We need a lid that traps a small electric motor in its holder on a toy quadcopter. The owner takes it off by hand to change the motor.

Datum: motor axis, holder's rim at z = 0, x outward. The holder is 5.7 mm in radius. The motor, 8.5 mm across, stands 5.5 mm above the rim, with a nose 2.6 mm across and 0.6 mm high. A propeller hub 3.9 mm across turns above it, from z = 6.4 upward. The holder has a barb at +90 and -90 degrees: 2.4 mm wide, reaching a radius of 6.15 mm, with a flat catch facing down at z = -2.9. A guard's foot lies outside radius 6.3 mm on the outward side, within 62 degrees of x either way, up to z = -0.4.

The propeller pulls with 0.35 N, and crashes add jerks. The motor runs warm and needs air. Make 400,000 a year; our moulds have no side movements.

The lid is a thin ABS cup, injection moulded. Its ceiling is at 5.65 mm, 0.15 mm above the motor, so it traps the can without pressing on it. A 5.4 mm hole clears the turning hub all round.

For air there are four windows, 2.9 mm wide. They run out through the top, so the two mould halves shut off against each other there and no slide is needed.

Two loops drop over the barbs. Each is 1 mm thick and must ride out 0.3 mm. I let it hang free for 5.25 mm, over a flat on the cup's wall, with a full round at the root. The strain is 3 × 1 × 0.3 / (2 × 5.25²) = 1.6%, which ABS stands. The loop's catch is square, so a jerk upward does not cam it off, but a fingernail can lift it outward. It has 0.15 mm of play under the barb.

CAD program (CadQuery, mm):

```python
"""Pod cap."""

from math import radians, tan
import cadquery as cq

WALL = 1                        # usual wall; the flats behind the loops leave 0.9
DRAFT = 0.5
POD_R = 5.7
POD_TOP = 12.7
POD_FLOOR = -1.8
POD_BORE_D = 8.6
BARB_CATCH = 9.8
LEAD_IN = 0.3
LATCH_PLAY = 0.15
RELEASE = 0.05                  # draft on short faces
CAP_H, CAP_EDGE = 6.8, 0.6
CAP_TOP_R = 5.3                 # keeps a wall of 1 round the motor
CAP_HOLE_D = 5.4
COLLAR_R, COLLAR_H, COLLAR_BLEND = 6.1, 1.2, 2.6
WINDOW_W, WINDOW_SILL = 2.9, 2.8
LOOP_IN, LOOP_OUT = POD_R + LATCH_PLAY, 6.85
LOOP_W, LOOP_BAR, LOOP_DROP, LOOP_KNEE, LOOP_RISE = 5, 1.1, 4.2, 2.4, 4.1
LOOP_ROOT, LOOP_FLAT = 2.2, 5.25            # the loops hang free of a flat on the wall, and strain 1.6% at most over the barbs
MOTOR_L = 20
SLOPE = tan(radians(DRAFT))
CAP_CEILING = POD_FLOOR + MOTOR_L + LATCH_PLAY - POD_TOP
CAP_RIM_R = POD_R - RELEASE
CAP_BORE_R = POD_BORE_D / 2
WINDOWS = [45 + 90 * k for k in range(4)]


def loop_gap():
    """The gap behind each loop, seen from the side: a lead-in below, and a full round at the root."""
    radius = (LOOP_IN - LOOP_FLAT) / 2
    return (
        cq.Workplane("YZ")
        .moveTo(LOOP_FLAT, LOOP_ROOT - radius)
        .lineTo(LOOP_FLAT, -LOOP_DROP)
        .lineTo(LOOP_IN + LEAD_IN, -LOOP_DROP)
        .lineTo(LOOP_IN, LEAD_IN - LOOP_DROP)
        .lineTo(LOOP_IN, LOOP_ROOT - radius)
        .threePointArc((LOOP_FLAT + radius, LOOP_ROOT), (LOOP_FLAT, LOOP_ROOT - radius))
        .close()
        .extrude(LOOP_W, both=True)
        .mirror("XZ", union=True)
    )


def cap_window():
    """A cooling window, open toward the top so that it needs no slide."""
    spread = 2 * CAP_H * tan(radians(2 * DRAFT))
    return (
        cq.Workplane("XY", origin=(CAP_BORE_R + WALL / 2, 0, WINDOW_SILL))
        .rect(2 * WALL, WINDOW_W)
        .workplane(offset=CAP_H)
        .rect(2 * WALL + spread, WINDOW_W + spread)
        .loft()
    )


def trapezoid(width, bottom, draft):
    """A block across both loops, from bottom to the cap's top; width is that of its wider end, the top if draft is negative."""
    inset = (CAP_H - bottom) * tan(radians(draft))
    low = width / 2 + min(inset, 0)
    high = width / 2 - max(inset, 0)
    return (
        cq.Workplane("XZ")
        .polyline([(-low, bottom), (low, bottom), (high, CAP_H), (-high, CAP_H)])
        .close()
        .extrude(2 * LOOP_OUT, both=True)
    )


catch = BARB_CATCH - POD_TOP - LATCH_PLAY
part = (
    cq.Workplane("XZ")
    .polyline([(0, 0), (CAP_RIM_R, 0), (CAP_TOP_R, CAP_H), (0, CAP_H)])
    .close()
    .revolve(360, (0, 0, 0), (0, 1, 0))
    .edges(">Z")
    .fillet(CAP_EDGE)
)

# collar on the outer half, 0.2 inside the guard's foot as seen from above
collar = (
    cq.Workplane("YZ")
    .polyline([(0, 0), (COLLAR_R, 0), (COLLAR_R - RELEASE, COLLAR_H), (CAP_TOP_R, COLLAR_BLEND), (0, COLLAR_BLEND)])
    .close()
    .revolve(180, (0, 0, 0), (0, -1, 0))
)
part = part.union(collar)

# two snap loops, each a pair of ramped bars and a cross bar, over a flat
flats = (
    cq.Workplane("XY")
    .box(2 * COLLAR_R, COLLAR_R, COLLAR_BLEND - WALL / 2, centered=(True, False, False))
    .translate((0, LOOP_FLAT, 0))
    .mirror("XZ", union=True)
)
front = (
    trapezoid(LOOP_W, -LOOP_DROP, 2 * DRAFT)
    .edges("|Y and <Z")
    .fillet(WALL)
    .cut(trapezoid(LOOP_W - 2 * LOOP_BAR, catch, -DRAFT))
)
loops = (
    cq.Workplane("YZ")
    .polyline([
        (LOOP_IN, -LOOP_DROP), (LOOP_OUT - RELEASE, -LOOP_DROP), (LOOP_OUT, WALL - LOOP_DROP), (LOOP_OUT - RELEASE, LOOP_KNEE),
        (CAP_TOP_R - WALL / 2, LOOP_RISE), (CAP_TOP_R - WALL / 2, 0), (LOOP_IN, 0),
    ])
    .close()
    .extrude(LOOP_W / 2, both=True)
    .mirror("XZ", union=True)
    .intersect(front)
)
part = part.cut(flats).union(loops).cut(loop_gap())

# bore over the motor's nose, and the hole for the propeller's hub
bore = (
    cq.Workplane("XZ")
    .polyline([
        (0, 0), (CAP_BORE_R + LEAD_IN, 0), (CAP_BORE_R + CAP_CEILING * SLOPE, LEAD_IN), (CAP_BORE_R, CAP_CEILING),
        (CAP_HOLE_D / 2, CAP_CEILING), (CAP_HOLE_D / 2, CAP_H), (0, CAP_H),
    ])
    .close()
    .revolve(360, (0, 0, 0), (0, 1, 0))
)
part = part.cut(bore)
for turn in WINDOWS:
    part = part.cut(cap_window().rotate((0, 0, 0), (0, 0, 1), turn))

result = part
```
